Each of the four stations of a stator winding machine has a wire gripper that rises on a small lift cylinder. Please design the support that holds this cylinder upright on the steel station beam.

Heights are from the beam's top, other distances from the cylinder's axis. The cylinder body is 54 mm wide and 21 mm deep, and stands from 3 to 96 mm high. Two holes for M4 screws pass through it from front to back, on its centre line, at heights of 25 and 65 mm. The beam has two M6 threads 36 mm behind the axis, 15 mm to either side.

Stay within 60 mm behind the axis, where the hook rods' support stands, and within 27 mm to the left, where a hose opening begins. The gripper comes down to 108 mm.

The raised gripper holds the wire at 168 mm, 115.5 mm behind the axis, and the wire may pull with 55 N in any direction. Annual need: 120.

An L-shaped bracket does this job: an upright behind the cylinder and a foot that runs backward over the beam's threads. Both are 10 mm thick and 50 mm wide, which leaves 2 mm to the hose opening.

The wire's pull is worst at the top of the lift, 174 mm from the lower M4 hole. There it gives 55 x 174 / (46 x 10² / 6) = 12 MPa, so aluminium 6061-T6 is ample. At 120 a year it is milled from bar. A bull-nose cutter leaves a 4 mm radius in the inside corner, where a sharp root would concentrate the bending.

The upright is 78 mm high. That covers both cylinder screws and stays 30 mm under the lowered gripper. The M4 threads go right through it, so the screws enter from the front through the cylinder and need no nuts. The foot ends 46 mm behind the axis, 10 mm past the centres of its two M6 clearance holes.

CAD program (CadQuery, mm):

```python
"""Gripper foot."""

import cadquery as cq

CLEARANCE = {3: 3.4, 4: 4.5, 5: 5.5, 6: 6.6, 8: 9, 10: 11, 12: 13.5}
LIFT_BODY = (54, 21, 93)
LIFT_SCREW_ZS = (25, 65)
GRIPPER_FOOT_T, GRIPPER_FOOT_SCREWS = 10, ((-15, 15), 36)

face = LIFT_BODY[1] / 2
back = face + GRIPPER_FOOT_T

piece = (
    cq.Workplane("YZ")
    .polyline([(face, 0), (46, 0), (46, GRIPPER_FOOT_T), (back, GRIPPER_FOOT_T), (back, 78), (face, 78)])
    .close()
    .extrude(25, both=True)
    .edges(cq.selectors.NearestToPointSelector((0, back, GRIPPER_FOOT_T)))
    .fillet(4)
)

screw_xs, screw_y = GRIPPER_FOOT_SCREWS
clearance_holes = (
    cq.Workplane("XY")
    .pushPoints([(x, screw_y) for x in screw_xs])
    .circle(CLEARANCE[6] / 2)
    .extrude(GRIPPER_FOOT_T)
)
tapped_holes = (
    cq.Workplane("XZ", origin=(0, back, 0))
    .pushPoints([(0, z) for z in LIFT_SCREW_ZS])
    .circle(4 / 2)
    .extrude(GRIPPER_FOOT_T)
)

result = piece.cut(clearance_holes).cut(tapped_holes)
```
